On a lapping machine the outer ring gear sinks to free the work. It turns on a sleeve that slides, without turning, on a fixed column of 179.9 diameter. Heights in mm are from the column's flange, with the sleeve raised.

- Travel 31 down, with a stop at each end. Two fixed screw heads of 16 stand opposite each other at z 170, on the x axis.
- Fit a turning nut, thread 220 × 6, z 12 to 65.
- Carry two bearings 200 × 250 × 24 at z 135 to 159 and 211 to 235.
- Loads: 1,600 N down, 3,040 N sideways.
- The column has grease grooves 4 wide at z 60, 115 and 215. Cover them at every height, with no opening over them.
- Hold a wiper 180 × 188 × 5 at the top.
- Hold a sensor flag on two M5 at z 124, y ±7, on a face at x −104.
- 60 a year.

Everything is concentric, so the sleeve is turned from hollow C45 bar and ground in its bore and on the bearings' seat. Phosphating keeps rust and fretting off the sliding faces.

It is 224 long. Sunk by 31, it stands on the flange, which is the lower stop, and its top still covers the highest groove with the wiper 2 above that.

The thread is 69 long. With the sleeve sunk it reaches 4 past the nut, and raised it keeps 34 engaged, at 1,600/(π × 217 × 3 × 34/6) = 0.14 MPa.

Two slots, 16.2 wide and 47 long, run on the screw heads, keep the sleeve from turning and form the upper stop. They lie between the bearings' seats, and at no height do they meet a groove.

The lower bearing rests on a neck of 211, and a circlip holds the upper one. A flat 1.5 deep in that neck seats the flag.

CAD program (build123d, mm):

```python
"""Lift sleeve. z = 0 is its lower end, 31 above the column's flange when raised; the heights among the constants are the machine's, in which that flange is at 630."""

import math
from build123d import *

LARGE_RING_SLIP = 0.04
GROOVE_DEEP = 5
RING_DROP = 25
RING_OVERRUN = 1
RING_STROKE = RING_DROP + GROOVE_DEEP + RING_OVERRUN  # from stop to stop: the drop that frees the work, 5 for the wear of the lapping plate, and 1 over
HOUSING_D = 180
HOUSING_FLANGE_TOP = 630
BOWL_Z = 765
BOWL_SPAN = 76
SLEEVE_Z = HOUSING_FLANGE_TOP + RING_STROKE
SLEEVE_TOP = 885
SLEEVE_D = 200
SLEEVE_NECK_D = 211
GUIDE_Z = 800
GUIDE_SLOT = 16.2
LIFT_THREAD = 220
LIFT_THREAD_L = 69
WIPER = (HOUSING_D, 188, 5)
FLAG_ROOT = 104
FLAG_Z = 731.5
FLAG_SCREWS = [(y, 754) for y in (-7, 7)]
BEARINGS = {"6008": (40, 68, 15), "6012": (60, 95, 18), "6205": (25, 52, 15), "6207": (35, 72, 17), "61840": (200, 250, 24)}
SHAFT_CLIPS = {58: (55, 2, 5.6, 7.3), 60: (57, 2, 5.8, 7.4), 200: (195, 4, 14, 14.2)}  # DIN 471
CLIP_PLAY = 0.15
UP = (0, 0, 1)
DOWN = (0, 0, -1)
RIGHT = (1, 0, 0)
UNDER = (Align.CENTER, Align.CENTER, Align.MAX)


def outline(points):
    """A face through (x, y) or (x, y, corner radius), looking along +z."""
    runs = []
    for before, point, after in zip([points[-1], *points], points, [*points[1:], points[0]]):
        p = Vector(*point[:2])
        if len(point) < 3:
            runs.append([p])
            continue
        a, b = (Vector(*before[:2]) - p).normalized(), (Vector(*after[:2]) - p).normalized()
        half = math.acos(a.dot(b)) / 2
        leg = point[2] / math.tan(half)
        runs.append([p + a * leg, p + (a + b).normalized() * (point[2] / math.sin(half) - point[2]), p + b * leg])
    edges = []
    for run, following in zip(runs, [*runs[1:], runs[0]]):
        if len(run) == 3:
            edges.append(Edge.make_three_point_arc(*run))
        if (following[0] - run[-1]).length > 1e-6:
            edges.append(Edge.make_line(run[-1], following[0]))
    face = Face(Wire(edges))
    return face if face.normal_at().Z > 0 else -face


def section(*points):
    """Half the section of a round piece, through (diameter, z) or (diameter, z, corner radius)."""
    return Plane.XZ * outline([(p[0] / 2, *p[1:]) for p in points])


def stepped(bore, start, *steps, edge=1, mouth=0):
    """The section of a shaft with chamfered ends: steps of (diameter, height reached) or, for a cone, (diameter, height, diameter there); the height start becomes z = 0."""
    points, z = [], 0
    for d, top, *cone in steps:
        points += [p for p in ((d, z), (cone[0] if cone else d, top - start)) if p not in points]
        z = top - start
    low, high = points[0][0], points[-1][0]
    inside = [(bore + 2 * mouth, z), (bore, z - mouth), (bore, mouth), (bore + 2 * mouth, 0)] if mouth else [(bore, z), (bore, 0)]
    return section((low - 2 * edge, 0), (low, edge), *points[1:-1], (high, z - edge), (high - 2 * edge, z), *inside)


def oblong(w, h, r=0, at=(0, 0, 0)):
    return Pos(*at) * outline([(x * w / 2, y * h / 2, r)[: 3 if r else 2] for x, y in ((1, -1), (1, 1), (-1, 1), (-1, -1))])


def facing(point, way):
    """The place whose +z points against way: a screw placed so goes in along way."""
    return Plane(Vector(*point), z_dir=-Vector(*way)).location


def boss(places, d, long, way=UP, mode=Mode.ADD):
    with Locations(*[facing(p, way) for p in places]):
        Cylinder(d / 2, long, align=UNDER, mode=mode)


def drill(places, d, depth, way=DOWN):
    boss(places, d, depth, way, Mode.SUBTRACT)


SLEEVE_CLIP_Z = BOWL_Z + BOWL_SPAN + BEARINGS["61840"][2]


def guide_slot():
    """Its lower end is the upper stop of the ring's lift; its upper end stays just clear of the screw head."""
    return oblong(GUIDE_SLOT, RING_STROKE + GUIDE_SLOT - 0.1, GUIDE_SLOT / 2, (0, GUIDE_Z + RING_STROKE / 2 - SLEEVE_Z))


journal, (groove, thick, *_) = SLEEVE_D - LARGE_RING_SLIP, SHAFT_CLIPS[SLEEVE_D]
with BuildPart() as part:
    revolve(stepped(HOUSING_D, SLEEVE_Z, (LIFT_THREAD, SLEEVE_Z + LIFT_THREAD_L), (SLEEVE_NECK_D, BOWL_Z), (journal, SLEEVE_CLIP_Z), (groove, SLEEVE_CLIP_Z + thick + CLIP_PLAY), (journal, SLEEVE_TOP), edge=3, mouth=1), Axis.Z)
    drill([(0, 0, SLEEVE_TOP - SLEEVE_Z)], *WIPER[1:])
    extrude(Plane.YZ * guide_slot(), SLEEVE_D, both=True, mode=Mode.SUBTRACT)
    extrude(oblong(10, 60, at=(-FLAG_ROOT - 5, 0, FLAG_Z - SLEEVE_Z)), BOWL_Z - FLAG_Z, mode=Mode.SUBTRACT)  # flat for the sensors' flag
    drill([(-FLAG_ROOT, y, z - SLEEVE_Z) for y, z in FLAG_SCREWS], 5, 10, RIGHT)

result = part.part
```
